- One of two handles by which a gloved fitter pulls a 9 kg filter element from its housing; each takes 150 N.
- It swings on two blind holes in a collar. Datum: their common axis, horizontal and 55 mm from the element's axis. The holes are 3.4 mm in diameter; their mouths are 54 mm and their floors 44 mm either side of the middle.
- Folded up, it rests on a round cap of 77.5 mm radius, whose side lies 130 to 141 mm above the axis.
- Below that cap the element's radius is also 77.5 mm at most.
- A rubber hose, 7 mm outside, covers the part that is held.
- Folded, it must stay within 95 mm of the element's axis and 148 mm above the datum.
- Gear oil. 3,000 a year.

The holes suggest the form: a single wire whose own ends are the pivots. I use 3.2 mm stainless spring steel on a CNC wire former. It leaves 0.2 mm of play, and the legs can be sprung apart to enter the blind holes.

The legs stand 62 mm either side of the middle, which clears the element's side. They rise 134 mm, so the bow meets the cap's side and stays under the height limit. The bow is an arc of 84 mm radius over 80°, close to the cap's curve plus half the hose, and is tilted 10°. Folded, everything lies within about 86 mm of the element's axis. With square ends, though, it wouldn't stay there: the bow stands up to 26 mm outside the pivots and such ends turn freely in their holes, so the handle would tip outward under its own weight, past the 95 mm limit. I therefore bend each pivot end 84.5° instead of 90°, so that the sprung ends press into their holes and bind.

Over the 10 mm depth of a hole, the play takes up 1.15° of those 5.5°. The other 4.35° (0.076 rad) bends the 206 mm of wire from the hole to the middle of the bow, which takes at least 190,000 × 5.15 × 0.076 / 206 = 360 N·mm. That is 36 N at the mouth and at the floor of each hole. With an oily friction of 0.1, the four contacts hold 4 × 36 × 0.1 × 1.6 = 23 N·mm. Wire and hose weigh 0.31 N, centred 7.4 mm outside the pivots, and tip the folded handle with only 2.3 N·mm.

The bow is the weakest place. With 150 N spread over its 108 mm span, the moment is 75 × (62 - 27) = 2,600 N·mm, about 820 MPa; with the 360 N·mm of the sprung ends added in full, it is about 920 MPa. Spring-hard 301 yields near 1,300 MPa; ordinary soft stainless wire would stay bent. All corners share a 6.5 mm radius, so one forming tool does them.

The part in CadQuery (millimetres):

```python
"""Handle."""

from math import cos, radians, sin, tan
import cadquery as cq

PIVOT_FLOOR = 44  # blind holes, on one axis for each handle
HANDLE_WIRE, CORNER_R, LEG_Y, LEG_H = 3.2, 6.5, 62, 134
BOW_R, BOW_ANGLE, BOW_TILT = 84, 40, 10
END_BEND = 84.5  # degrees: short of square, so the ends press into their holes and bind
TILT = radians(BOW_TILT)
END_TILT = radians(90 - END_BEND)
END_Z = (PIVOT_FLOOR - LEG_Y) * tan(END_TILT)  # the free ends point slightly down
BOW_PLANE = cq.Plane(origin=(0, 0, LEG_H), xDir=(cos(TILT), 0, sin(TILT)), normal=(-sin(TILT), 0, cos(TILT)))


def bow():
    """The arc under the grip, which follows the top cap's rim when the handle is folded in."""
    a = radians(BOW_ANGLE)
    y = BOW_R * sin(a)
    x = (LEG_Y - y) * tan(a)
    return [BOW_PLANE.toWorldCoords(p) for p in ((x, -y), (x + BOW_R * (1 - cos(a)), 0), (x, y))]


def rounded(corners):
    """Lines through the corners, with an arc at each bend."""
    edges = []
    here = corners[0]
    for corner, onward in zip(corners[1:], corners[2:]):
        u, v = (corner - here).normalized(), (onward - corner).normalized()
        setback = CORNER_R * tan(u.getAngle(v) / 2)
        before, after = corner - u * setback, corner + v * setback
        edges.append(cq.Edge.makeLine(here, before))
        edges.append(cq.Edge.makeTangentArc(before, u, after))
        here = after
    edges.append(cq.Edge.makeLine(here, corners[-1]))
    return edges


def handle_path():
    """The free wire's centre line; once sprung into the holes, its ends lie on the y axis, about which it swings."""
    start, middle, end = bow()
    left, right = (
        [cq.Vector(0, side * PIVOT_FLOOR, END_Z), cq.Vector(0, side * LEG_Y, 0), cq.Vector(0, side * LEG_Y, LEG_H)]
        for side in (-1, 1)
    )
    return cq.Wire.assembleEdges(
        rounded(left + [start])
        + [cq.Edge.makeThreePointArc(start, middle, end)]
        + rounded([end] + right[::-1])
    )


path = handle_path()
handle = (
    cq.Workplane(cq.Plane(origin=(0, -PIVOT_FLOOR, END_Z), xDir=(1, 0, 0), normal=(0, -cos(END_TILT), sin(END_TILT))))
    .circle(HANDLE_WIRE / 2)
    .sweep(path)
)

result = handle
```
